- Job: gives a gear rack a straight, level seat on the top of a welded 3 m steel box beam. The tube's wall is 8 mm, and welding leaves it bowed.
- Rack: 24 × 24 × 2,000 mm. M6 screws every 125 mm, the first 62.5 mm from its end, 8 mm in from its back. One 6 mm spring pin on the same line, 32 mm from the far end.
- The seat must lie in one plane with the two rail seats, 4 mm above the tube.
- Pinion: on the toothed side, its teeth sweep 2 mm above the seat. Guide blocks pass 25 mm behind the rack's back.
- Load: 1,020 N along the rack from the motor, about 4 kN in a rare buffer stop; the teeth push it backwards with 0.4 times as much and, being helical, up or down with 0.35 times as much.
- Dry hall. 100 a year.

The tube can't be the seat, because it is bowed after welding. A bar of weldable S235, 32 mm wide and 8 mm thick, is welded on. After stress relief it is milled in one set-up with the rail seats, then ground, so the bow disappears into the bar.

- 4 mm stays under the seat. With the wall behind it, each M6 has 12 mm of steel to thread into.
- Behind the rack a shoulder stands 3.5 mm high and 6 mm wide. The teeth push the rack against it, so the screws only hold the rack down. The shoulder ends 6 mm behind the rack, well short of the blocks.
- The toothed side has no shoulder; the pinion passes over the bare seat.
- Sixteen threads and one pin hole are drilled through pad and tube together, after welding, so they line up.
- The bar is 2,055 mm long and supports the whole rack.

The part in FreeCAD (millimetres):

```python
"""X rack pad. y = 0 is the middle of the beam's length, and the rack begins at y = -1205; its back lies on x = 12."""

import FreeCAD as App
import Part
from FreeCAD import Vector

PAD_BAR, X_PAD_T = 8, 4  # the bar's thickness, and what is left of it under the seat
SHOULDER_H = 3.5  # its top is milled too, so that on the rail pads the blocks pass over it wherever the tube's bow lifts the bar
RACK_PAD = (-14, 18)  # the bar's edges, from the middle of its rail or rack
RACK_W = 24
LONG_RACK_L = 2000
RACK_HOLE_X = 8
RACK_HOLE_PITCH = 125
RACK_PIN_END = 32
SPRING_PIN_D = 6
X_RAIL_L = 2400
X_RAIL_MID = -40
PAD_END = 10
X_RACK_START = -1205


def rack_holes(length):
    return [RACK_HOLE_PITCH * (k + 0.5) for k in range(length // RACK_HOLE_PITCH)]


def rack_pins(length):
    return [RACK_PIN_END, length - RACK_PIN_END]


X_RACK_HOLES = [X_RACK_START + y for y in rack_holes(LONG_RACK_L)]
X_RACK_PIN = X_RACK_START + rack_pins(LONG_RACK_L)[1]
PAD_HOLE_X = RACK_W / 2 - RACK_HOLE_X


def drilled(shape, places, d):
    return shape.cut([Part.makeCylinder(d / 2, 2 * PAD_BAR, Vector(x, y, -PAD_BAR)) for x, y in places])


def seat_bar(edges, shoulder, thickness, ends):
    """A flat bar along y, with its seat on z = 0; the rail or rack is pushed against the shoulder."""
    length = ends[1] - ends[0]
    open_edge = edges[shoulder < 0]
    bar = Part.makeBox(edges[1] - edges[0], length, thickness + SHOULDER_H, Vector(edges[0], ends[0], -thickness))
    seat = Part.makeBox(abs(open_edge - shoulder), length, PAD_BAR, Vector(min(shoulder, open_edge), ends[0], 0))
    return bar.cut(seat)


pad = seat_bar(RACK_PAD, RACK_W / 2, X_PAD_T,
               (X_RAIL_MID - X_RAIL_L / 2 - PAD_END, X_RACK_START + LONG_RACK_L + PAD_END))
pad = drilled(pad, [(PAD_HOLE_X, y) for y in X_RACK_HOLES], 6)
pad = drilled(pad, [(PAD_HOLE_X, X_RACK_PIN)], SPRING_PIN_D)

result = pad.removeSplitter()
Part.show(result)
```
